Job: hold a soft air bellows to the cloth back of a glove finger, so that it can't bow away when it is blown up. 540,000 a year, so seconds of handwork count.

The bellows has a smooth silicone neck at each holding point: 11.2 outside, wall 1.15, 8.2 long, between folds 15 across. Its axis runs 11 above the cloth, which is 2 thick and can be sewn by needle from above. The cloth is 15 wide at its narrowest, and the holders follow one another every 18 along it. The bellows is one long tube and is fitted after the holders are on the cloth.

Load: the tube's thrust reaches 6.9 N, and the finger can bend 50 degrees from one holder to the next. That lifts the neck off the cloth with 2 x 6.9 x sin 25° = 5.8 N. Neighbouring folds close up against the holder when the finger straightens.

The tube arrives last, so the ring must open. The load pulls straight away from the cloth, so the opening goes to one side, where the ring's closed top still takes the 5.8 N. The mouth is 8 mm wide at its throat. The 11.2 mm neck is pinched through it and springs round again, and flared lips lead it in.

I mould the band in acetal, which is stiff and smooth against silicone. The ring is 8 mm wide with a 2 mm wall. At 15.2 mm across it hardly stands out beyond the folds.

A short stem joins the ring to a sole 14 mm wide and 1.3 mm thick. The sole reaches 7.2 mm each way along the finger, past the ring, and is 13 mm wide there. Its four 1.5 mm holes lie out there, clear of the ring, so a needle comes straight down and the band is sewn on like a button.

The model, in CadQuery:

```python
"""Band. The origin lies on the bellows' axis, in the middle of the neck; y runs along the finger, and the cloth's top is at z = -11."""

import math
import cadquery as cq

DRAFT = 1
CREST_R = 7.5
NECK_R = 5.6
BAND_W, BAND_MOUTH, LIFT, SOLE = 8, 8, 11, (14, 1.3)  # a band opens toward the thumb's side, and the soft neck is pinched through its mouth
EAR_L, STITCH_D, STITCH_PITCH = 7.2, 1.5, (7, 11)  # a sole reaches past its ring, and is sewn on through four holes like a button


def block(width, height, z, length, draft):
    """A drafted block, centred on y = 0 and reaching length to both sides."""
    return cq.Workplane("XZ", origin=(0, 0, z)).rect(width, height).extrude(length, both=True, taper=draft)


def band_mouth(y):
    """Where a band's ring is open: the mouth flares as a lead-in, and has draft."""
    throat, half = math.sqrt(NECK_R ** 2 - (BAND_MOUTH / 2) ** 2), BAND_MOUTH / 2 + abs(y) * math.tan(math.radians(DRAFT))
    points = [cq.Vector(-throat - d, y, side * (half + d / 3)) for d, side in ((-1, 1), (5, 1), (5, -1), (-1, -1))]
    return cq.Wire.makePolygon(points, close=True)


def stitch_holes():
    return (
        cq.Workplane("XY", origin=(0, 0, SOLE[1] - LIFT - 0.1))
        .rarray(*STITCH_PITCH, 2, 2)
        .circle(STITCH_D / 2)
        .extrude(-30)
    )


def make_end_band():
    # the whole band with its ring still closed; the mouth is cut last
    half = BAND_W / 2
    crest, neck = CREST_R + 0.1, NECK_R
    crest_end = crest - half * math.tan(math.radians(DRAFT))
    neck_end = neck + half * math.tan(math.radians(0.6))
    # ring, stem and sole
    ring = (
        cq.Workplane("XY")
        .polyline([(-neck, 0), (-neck_end, half), (-crest_end, half), (-crest, 0), (-crest_end, -half), (-neck_end, -half)])
        .close()
        .revolve(360, (0, 0), (0, 1))
    )
    stem = block(3, 4.6, 2.5 - LIFT, half, DRAFT)
    sole_z = SOLE[1] / 2 - LIFT - 0.1
    sole = block(*SOLE, sole_z, half, DRAFT)
    # the ears
    ears = block(SOLE[0] - 1, SOLE[1] - 0.02, sole_z, EAR_L, 0.55)
    return ring.union(stem).union(sole).union(ears).cut(stitch_holes())


mouth = cq.Solid.makeLoft([band_mouth(y) for y in (-BAND_W, 0, BAND_W)], True)

result = make_end_band().cut(cq.Workplane(obj=mouth))
```
